Three AA cells lie in an open well in the back of a plastic box, and toy-minded children are about. We need a cover that only a screwdriver opens.

Datum: the middle of the well's mouth, on the box's flat rear face. The well is 46 mm wide and 57 mm high. Two threaded M2.5 inserts sit flush with that face, 33 mm above and below the middle; the screws are 6 mm long with 5 mm heads. The fattest cell comes within 0.45 mm of the face, and sprung contacts stand at both ends of the well, up to 4 mm below it.

The flat face extends 29 mm to each side and 41 mm upward. A plug opening begins 39 mm below the middle. Cloth hangs close behind. The cover holds 70 g of cells if the box is dropped. 20,000 a year, indoors.

The cells already sit below the face, so the cover can be a flat plate. I mould it in ABS, 1.2 mm thick, with the parting at its inner face and everything drawing one way.

It measures 50 x 75 mm. That laps the well by 2 mm at each side and by 9 mm at top and bottom, where the screws need room. The lower edge ends 1.5 mm short of the plug opening. Corners have a 4 mm radius, so they don't catch the cloth.

The two 2.7 mm holes give M2.5 screws a little play.

On the inner face two lips, 1.5 mm deep and 43.6 mm wide, drop into the ends of the well with 0.2 mm to spare. They hold the door in line while the first screw is started, and stiffen the plate across. At 1.5 mm they stay above the contacts.

The model, in FreeCAD:

```python
"""Battery door."""

import FreeCAD as App
import Part
from FreeCAD import Vector

RIB = 1.2
BOX_WALL = 1.2
BAY_W = 46
BAY_L = 57
DOOR_W, DOOR_L, DOOR_SCREWS = 50, 75, 66
DOOR_CLEAR = 2.7


def span(size, middle=0):
    return middle - size / 2, middle + size / 2


door = Part.makeBox(DOOR_W, DOOR_L, BOX_WALL, Vector(-DOOR_W / 2, -DOOR_L / 2, 0))
corners = [e for e in door.Edges if e.BoundBox.ZLength > BOX_WALL / 2]
door = door.makeFillet(4, corners)
for y in span(DOOR_SCREWS):
    door = door.cut(Part.makeCylinder(DOOR_CLEAR / 2, BOX_WALL + 2, Vector(0, y, -1)))

rib_w = BAY_W - 2.4
ribs = [
    Part.makeBox(rib_w, RIB, 1.5, Vector(-rib_w / 2, y - RIB / 2, -1.5))
    for y in span(BAY_L - RIB - 0.4)
]
door = door.multiFuse(ribs).removeSplitter()

result = door
Part.show(result)
```
